- A piston travels 551 mm along a glass column. This ring wipes the glass and keeps driving liquid above apart from product below.
- Glass bore: 140 ± 0.1 mm, with a mouth widened to 142.2 mm.
- The ring is shut in between two halves of the piston. Heights are from the lower half's rim; the upper half's shoulder is at 8.9 mm.
- Inside it are two O-rings of 2.5 mm cord, to press it outward: from 0 to 3.4 mm on a 132.4 mm root, and from 5.5 to 8.9 mm on a 132.2 mm root. Between them is a nose of 136 mm.
- The ring is pushed over one O-ring; the other is then pushed into it.
- Up to 8 bar from either side. It must run on wet glass without grease and without scratching.
- It must seal from 2 to 30 °C.
- Salt buffers, sodium hydroxide, 20% ethanol.
- 100 a year.

Running on glass without grease calls for a slippery, tough plastic that caustic and ethanol leave alone: UHMW-PE. Its drawback is shrinkage. From 20 °C down to 2 °C, a 140 mm ring loses about 140 × 18 × 0.0002 = 0.5 mm, more than any sensible fit. So the ring can't seal by its own size. It is made thin enough for the O-rings to push it out against the glass.

It touches the glass with two lands, each 2.5 mm wide, one over each O-ring, turned to 140.04 mm. Between them the waist is 139.4 mm, so the middle doesn't rub. The wall is 1.8 mm at the lands and 1.5 mm at the waist.

The bore of 136.4 mm squeezes the O-rings by 20% and 16% and clears the nose by 0.2 mm a side. Chamfers of 0.6 mm open its ends to 137.6 mm, wider than the free O-rings at 137.4 mm, so they slide in uncut.

At 8.7 mm high, it has 0.2 mm of play and is not pinched. Both ends are alike, so it fits either way up.

CAD program (FreeCAD, mm):

```python
"""Scraper. Shut in between the piston's two halves (distributor below, adapter body above), it wipes and seals the glass with two lands."""

import FreeCAD as App
import Part
from FreeCAD import Vector

BORE = 140
DISC_PLAY = 0.2
RIM_T = 2.5
DISTRIBUTOR_T = 8
NOSE_GROOVE_W = 3.4
SCRAPER_BORE, SCRAPER_GRIP, SCRAPER_LEAD, LAND_W, WAIST_D = 136.4, 0.04, 0.6, 2.5, 139.4  # an O-ring under each land keeps it on the glass down to 2 C
NOSE_Z = DISTRIBUTOR_T + NOSE_GROOVE_W
SCRAPER_H = NOSE_Z - RIM_T - DISC_PLAY

r_in = SCRAPER_BORE / 2
r_out = (BORE + SCRAPER_GRIP) / 2
r_waist = WAIST_D / 2

# half section: radius, height
section = [
    (r_in + SCRAPER_LEAD, 0),
    (r_out, 0),
    (r_out, LAND_W),
    (r_waist, LAND_W),
    (r_waist, SCRAPER_H - LAND_W),
    (r_out, SCRAPER_H - LAND_W),
    (r_out, SCRAPER_H),
    (r_in + SCRAPER_LEAD, SCRAPER_H),
    (r_in, SCRAPER_H - SCRAPER_LEAD),
    (r_in, SCRAPER_LEAD),
]
points = [Vector(r, 0, z) for r, z in section]
profile = Part.Face(Part.makePolygon(points + points[:1]))

result = profile.revolve(Vector(0, 0, 0), Vector(0, 0, 1), 360)
Part.show(result)
```
